- Second reduction wheel of a cable cutter, and the outer half of its overload clutch.
- Driven by a hardened pinion of 17 teeth, module 0.7, 20° pressure angle, on an axis 30.45 mm away.
- Clutch: a bought wavy spring ring, 6 mm wide, that sits between a 10 mm ground shaft and an 11.5 mm bore. It stays fixed in the bore and slips on the shaft at 1.35 N m ±15%.
- Along the axis: a fixed stop lies 0.2 mm ahead of the ring's front edge. Another gear, which overlaps this one, starts 1.7 mm behind the ring's rear edge and can come 1.1 mm closer.
- Speed about 950 rpm free, in grease.
- 3,000 needed each year.

The centre distance fixes 70 teeth beside the pinion's 17, for a reduction of 4.1:1. The clutch caps the torque at 1.35 × 1.15 = 1.55 N m, so the teeth never see more than 1.55 / 0.0245 = 63 N.

That light load decides the material: 42CrMo4 bar at 30 HRC, turned, bored and hobbed, with no hardening. The bore needs none either, since the ring slips on the shaft and not here.

The wheel is a plain disc, 6 mm wide, the same as the ring. The ring is then backed over its whole width, and nothing stands out toward the gear behind. A hub would use up the 0.6 mm that remains there after end float. The bore is a straight 11.5 mm, to the ring's requirement, because its size sets the squeeze and with it the slip torque.

The model, in FreeCAD:

```python
"""Second wheel."""

from math import acos, cos, degrees, pi, radians, sin, tan
import FreeCAD as App
import Part
from FreeCAD import Vector

PRESSURE, BACKLASH = 20, 0.05
MODULE = 0.7
SECOND_TEETH = 70
CLUTCH_BORE = 11.5
SECOND_W = 6


def polar(r, angle):
    return Vector(r * cos(radians(angle)), r * sin(radians(angle)), 0)


def teeth(count, module):
    """An involute gear's outline, with a tooth on +x."""
    pitch = module * count / 2
    base, root, tip = pitch * cos(radians(PRESSURE)), pitch - 1.25 * module, pitch + module
    involute = lambda r: tan(acos(base / r)) - acos(base / r)
    half = lambda r: degrees((pi / 2 - BACKLASH / module) / count + involute(pitch) - involute(r))
    middle, step = (root + tip) / 2, 360 / count
    edges = []
    for k in range(count):
        up, down = ([polar(r, k * step + side * half(r)) for r in (root, middle, tip)] for side in (-1, 1))
        following = polar(root, (k + 1) % count * step - half(root))
        edges += [
            Part.Arc(up[0], up[1], up[2]).toShape(),
            Part.LineSegment(up[2], down[2]).toShape(),
            Part.Arc(down[2], down[1], down[0]).toShape(),
            Part.LineSegment(down[0], following).toShape(),
        ]
    return Part.Wire(edges)


wheel = Part.Face(teeth(SECOND_TEETH, MODULE)).extrude(Vector(0, 0, SECOND_W))
bore = Part.makeCylinder(CLUTCH_BORE / 2, SECOND_W + 2, Vector(0, 0, -1))
result = wheel.cut(bore)
Part.show(result)
```
